Job: carry torque from a gearbox's middle wheel to its last one, which rolls a welding robot's forearm. Zero is the inner face of the rear bearing, and all positions run forward from there.

Two 8 × 22 × 7 ball bearings have their inner faces at 0 and 35 mm. The middle wheel has 76 teeth, module 1, a 12 mm bore, and sits from 9.5 to 15.5 mm; it must turn with the shaft. The last wheel has 80 teeth, module 1.5, 20°, on an axis 72.75 mm away. It is split: its main half lies from 17 to 27 mm, and a thin half from 27 to 30.3 mm is sprung against the idle flanks with 23 N m.

The last wheel gives 50 N m at peak, in both directions, at 67 rpm. Grease bath; 2,000 a year.

The shaft sees 50 × 17 / 80 = 10.6 N m. Its pinion must have 17 teeth of module 1.5 to suit the 72.75 mm axis distance. It is 15 mm wide, from 15.5 to 30.5 mm, so both halves of the split wheel stay fully in mesh.

Drive and spring load add up on one flank: (50 + 23) / 0.060 = 1,220 N on 10 mm of tooth, or about 270 MPa at the root. That calls for case-hardened teeth, so the steel is 16MnCr5, turned, hobbed, hardened and ground.

The middle wheel is pressed on a 12.03 mm seat against the pinion. It holds about 30 N m at a friction of 0.1, so no key is needed, and the torque never reaches the thinner 10 mm ends. Those only bend, at up to about 95 MPa with both tooth forces taken in one direction.

CAD program (CadQuery, mm):

```python
"""J4 second shaft."""

import math
import cadquery as cq


def polar(radius, angle):
    return (radius * math.cos(math.radians(angle)), radius * math.sin(math.radians(angle)))


TIGHT = 0.03  # a pressed shaft is this much over its bore
SNUG = 0.01  # a bearing's seat is this much tight; small journals like these two half of it
BACKLASH = 0.04  # of a mesh, in modules
J4_STAGE = (1.5, 17, 80)
JOURNAL, WHEEL_SEAT = 8, 12
SECOND_BEARING = (JOURNAL, 22, 7)
J4_SPLIT = 102
J4_FLOOR = 137
J4_SPAN = J4_FLOOR - J4_SPLIT


def stepped(start, steps, edge):
    """The corners of a row of (diameter, end) steps, with each outer corner chamfered."""
    points = []
    for k, (d, end) in enumerate(steps):
        before = steps[k - 1][0] if k > 0 else 0
        after = steps[k + 1][0] if k + 1 < len(steps) else 0
        points += [(d / 2 - edge, start), (d / 2, start + edge)] if d > before else [(d / 2, start)]
        points += [(d / 2, end - edge), (d / 2 - edge, end)] if d > after else [(d / 2, end)]
        start = end
    return points


def turned(outside, start, edge):
    """A turned body along z: steps of (diameter, end) outside."""
    profile = [(0, start), *stepped(start, outside, edge), (0, outside[-1][1])]
    return cq.Workplane("XZ").polyline(profile).close().revolve(360, (0, 0, 0), (0, 1, 0))


def tip(module, count):
    return module * (count + 2)


def thinning(module):
    """Half the backlash of a stage comes off each of its gears."""
    return module * BACKLASH / 2


def tooth_gaps(module, count, z0, z1):
    """The space around 20 degree involute teeth, to cut from a blank; one tooth stands on +x."""
    pitch, angle = module * count / 2, math.radians(20)
    base, root, outer = pitch * math.cos(angle), pitch - 1.25 * module, pitch + 1.1 * module

    def involute(a):
        return math.tan(a) - a

    def half(r):
        return math.degrees(
            (math.pi * module / 2 - thinning(module)) / (2 * pitch)
            + involute(angle)
            - involute(math.acos(min(base / r, 1)))
        )

    radii = (root, base, (base + outer) / 2, outer)
    gaps = cq.Workplane("XY", origin=(0, 0, z0)).circle(outer + module)
    for k in range(count):
        at = 360 * k / count
        up, down = [[polar(r, at + side * half(r)) for r in radii] for side in (-1, 1)]
        gaps = gaps.moveTo(*up[0]) if k == 0 else gaps.lineTo(*up[0])
        gaps = (
            gaps.lineTo(*up[1])
            .threePointArc(up[2], up[3])
            .lineTo(*down[3])
            .threePointArc(down[2], down[1])
            .lineTo(*down[0])
        )
    return gaps.close().extrude(z1 - z0)


bearing = SECOND_BEARING
module, count, _ = J4_STAGE
steps = [(10, 9.5), (WHEEL_SEAT + TIGHT, 15.5), (tip(module, count), 30.5), (10, J4_SPAN)]
journal, length = JOURNAL + SNUG / 2, bearing[2] - 0.3

shaft = turned([(journal, 0), *steps, (journal, J4_SPAN + length)], start=-length, edge=0.3)
shaft = shaft.cut(tooth_gaps(module, count, steps[1][1], steps[2][1]))

result = shaft
```
